After the pressure test an inspector marks each air receiver with a hand stamp and a hammer. He must not strike the pressure wall, which is a dished steel head 5 mm thick. Please design the place for his mark, which fits into a 10 mm circle.

Datum: a point on the outside of the head, 150 mm above the receiver's axis. The surface there is domed to a radius of about 440 mm. The nameplate begins 41 mm above the datum, and the weld of a central socket ends 107 mm below it.

The mark has to stay legible, and on its receiver, for the receiver's whole life in a damp workshop where things get knocked. One per receiver, 800 a year.

The mark must never part from its receiver, so this is a weldable steel button: S235, turned from bar, 22 mm across and 5 mm high, with its edges broken by 1 mm.

A recess 12 mm wide and 2 mm deep takes the 10 mm mark. The 5 mm rim round it keeps knocks off the stamped face. Under the recess 3 mm of steel remain, so the punch bites into the button and not into the pressure wall.

Bare S235 rusts in a damp workshop. So the mark is struck before the receiver is painted, and the recess then gets a thin coat of the same paint, which keeps the rust off and leaves the mark legible.

The back stays flat. On a dome of 440 mm radius it stands off by 10²/(2 · 440) = 0.11 mm at its edge, which the weld closes.

The part in CadQuery (millimetres):

```python
"""Stamp boss. Takes the inspector's stamp."""

import cadquery as cq

result = (
    cq.Workplane("XY")
    .circle(22 / 2)
    .extrude(5)
    .faces("|Z")
    .edges()
    .chamfer(1)
    .faces(">Z")
    .workplane()
    .hole(12, 5 - 3)
)
```
